A toothed belt 30 mm wide drives the tools of a floor grinder. Its pulleys have no flanges, so the idlers on its back must also keep it in line. Design the idler.

Heights run down from the face that the idler's pin stands on. The belt's middle is at 21 mm, and its back must run on a diameter of 76 mm, which sets the belt's length. The bearing, 52 mm outside and 20.6 mm wide, sits from 10.7 to 31.3 mm. The pin's foot is 48 mm across down to 7 mm; a 30 mm washer and a screw head lie below the bearing. The nearest pulley is 95.4 mm across, 97 mm away between centres.

At peak torque the belt presses with 5.7 kN, at about 2,000 rpm. The drum is closed and dry. Three a machine make 450 a year.

Turned from hollow S355 bar, the idler has its running face, flanges and bore cut in one set-up, so the belt's track runs true to the bearing. It is blackened, which is enough in a dry drum.

Two flanges of 86 mm stand 5 mm above the 76 mm track and leave 32 mm between them: 1 mm of play on each side of the belt. They clear the nearest pulley by 97 - 43 - 47.7 = 6 mm.

The bearing is pressed into a bore 0.02 mm under 52 mm, up to a shoulder 3 mm high. Its middle lies exactly under the belt's, so the 5.7 kN doesn't tilt it. The wall over it is 12 mm thick. Above the bearing the bore runs on at the same size and clears the pin's foot by 2 mm all round. Below the shoulder it is 46 mm, and the washer and screw pass through.

The model, in FreeCAD:

```python
"""Idler, drawn upside down: its z runs down from the face that its pin stands on.

SPLIT_Z, PULLEY_Z and TEETH_Z run up from the floor instead: to that face, and to the lower and upper ends of the pulleys' teeth.
"""

import FreeCAD as App
import Part
from FreeCAD import Vector

TIGHT = 0.02
SPLIT_Z = 137
PULLEY_Z = 98
TEETH_Z = 134
BELT_WIDE = 30
IDLER_D = 76
IDLER_RACE_Z = 10.7
IDLER_WIDE = 20.6


def section(*corners):
    """Half the section of a round piece, through (diameter, z) corners."""
    points = [Vector(d / 2, 0, z) for d, z in corners]
    return Part.Face(Part.makePolygon(points + points[:1]))


BELT_Z = (PULLEY_Z + TEETH_Z - BELT_WIDE) / 2
IDLER_FLANGES = (SPLIT_Z - BELT_Z - BELT_WIDE - 1, SPLIT_Z - BELT_Z + 1)

(low, high), race_top = IDLER_FLANGES, IDLER_RACE_Z + IDLER_WIDE
chamfer = 0.5
profile = section((52 - TIGHT, low - 3 + chamfer), (52 - TIGHT + 2 * chamfer, low - 3),
                  (IDLER_D + 10, low - 3), (IDLER_D + 10, low), (IDLER_D, low), (IDLER_D, high), (IDLER_D + 10, high),
                  (IDLER_D + 10, high + 3), (46, high + 3), (46, race_top), (52 - TIGHT, race_top))

result = profile.revolve(Vector(0, 0, 0), Vector(0, 0, 1), 360)
Part.show(result)
```
